We need the chamber-side flange of a rigid vacuum reducer, 200 a year. Datum: the sealing face.

- Mate: an identical DN125CF face with a 2 mm copper gasket. Outside 171 mm; 18 holes of 8.4 mm, evenly spaced on 151.6 mm; recess wall 141.8 mm; knife tip on 136.3 mm, 0.65 mm deep, with a 20° outer flank; floor 1.2 mm deep.
- Behind: a tube 127 ±0.38 mm outside and 121 mm inside, its end 9 mm from the datum. Their seam must be reachable from the mouth, and no gas may be trapped around the tube.
- Loads: 18 M8 bolts at 12.5 kN each, and 60 Nm of bending from the tube.
- Washers and a 13 mm spanner work on the back.
- Helium must reach the gasket's rim with the faces closed.

It sees 1e-12 mbar inside and bakes at 450 °C.

The bolts decide the thickness. Together they pull 225 kN, 7.65 mm outside the knife circle, and try to dish the ring. I make it 22 mm thick, since stiffness against this grows with the cube of thickness.

It is 304L, turned from a forged ring: clean in vacuum, weldable, and hard enough to bite copper. Recess, knife edge and bore come from one chucking. A 0.8 mm flat at the flank's root gives the grooving blade room.

The socket is 127.4 mm, so tube at its upper limit enters, and its gap stays open to air. Below the shoulder the bore is 121 mm, flush with the tube, then steps out to 123 mm for the last 5 mm, which leaves the seam open to a torch.

Two opposed grooves, 4 × 1 mm, pass midway between holes into the recess and stop 1.75 mm outside the knife tip. Hole chamfers are only 0.3 mm, because 0.7 mm separates hole from recess.

CAD program (build123d, mm):

```python
"""Large flange."""

from math import radians, tan
from types import SimpleNamespace
from build123d import *

LARGE = SimpleNamespace(od=171, thick=22, holes=18, pcd=151.6, recess=141.8, knife=136.3,
                        mouth=123, hub=0, tube=127, wall=3, collar=42)
BOLT_HOLE = 8.4  # clears M8
HOLE_CHAMFER = 0.3
RIM_CHAMFER = 0.8
TIP_DEPTH = 0.65
FLOOR_DEPTH = 1.2
FLANK_ANGLE = 20  # air side of the knife edge
STEEP_ANGLE = 60  # vacuum side
ROOT_FLAT = 0.8  # left by the face-grooving blade between flank and recess wall
MOUTH_DEPTH = 5
SEAT_DEPTH = 9  # shoulder that the collar sits on
SOCKET_PLAY = 0.4  # takes tube to ASTM A269 (127 +-0.38); stays open to air
HUB_LAND = 0.8  # unused here: with hub = 0 the back face is flat, without a blend
GROOVE_WIDTH = 4  # leak-check grooves
GROOVE_DEPTH = 1


def bore_of(end):
    """The collar's inside diameter; the flange is bored flush with it, so that their weld lies open to the mouth."""
    return end.tube - 2 * end.wall


def seal_profile(end):
    """(radius, depth) down the recess wall, over the root, up the flank to the knife tip, and down to the floor."""
    wall, tip = end.recess / 2, end.knife / 2
    root = TIP_DEPTH + (wall - ROOT_FLAT - tip) * tan(radians(FLANK_ANGLE))
    foot = tip - (FLOOR_DEPTH - TIP_DEPTH) / tan(radians(STEEP_ANGLE))
    return [(wall, 0), (wall, root), (wall - ROOT_FLAT, root), (tip, TIP_DEPTH), (foot, FLOOR_DEPTH)]


end = LARGE

rim, mouth, bore, socket = end.od / 2, end.mouth / 2, bore_of(end) / 2, (end.tube + SOCKET_PLAY) / 2
with BuildPart() as flange:
    with BuildSketch(Plane.XZ) as section:
        Polygon((rim, end.thick), (socket, end.thick), (socket, SEAT_DEPTH), (bore, SEAT_DEPTH),
                (bore, MOUTH_DEPTH), (mouth, MOUTH_DEPTH), (mouth, FLOOR_DEPTH),
                *reversed(seal_profile(end)), (rim, 0), align=None)
        chamfer(section.vertices().group_by(Axis.X)[-1], RIM_CHAMFER)
        if end.hub:  # turned blend from the back face to the neck
            with Locations((socket, end.thick)):
                Rectangle(HUB_LAND + end.hub, end.hub, align=Align.MIN)
            with Locations((socket + HUB_LAND + end.hub, end.thick + end.hub)):
                Circle(end.hub, mode=Mode.SUBTRACT)
    revolve(axis=Axis.Z)
    # bolt holes, chamfered at both ends
    for side in (Plane.XY.reverse(), Plane.XY.offset(end.thick)):
        with Locations(side), PolarLocations(end.pcd / 2, end.holes, 180 / end.holes):
            CounterSinkHole(BOLT_HOLE / 2, BOLT_HOLE / 2 + HOLE_CHAMFER, counter_sink_angle=90)
    # two opposed leak-check grooves, from the rim into the recess, ending outside the knife tip
    with BuildSketch():
        Rectangle(end.od, GROOVE_WIDTH)
        Circle(end.recess / 2 - GROOVE_DEPTH, mode=Mode.SUBTRACT)
    extrude(amount=GROOVE_DEPTH, mode=Mode.SUBTRACT)

result = flange.part
```
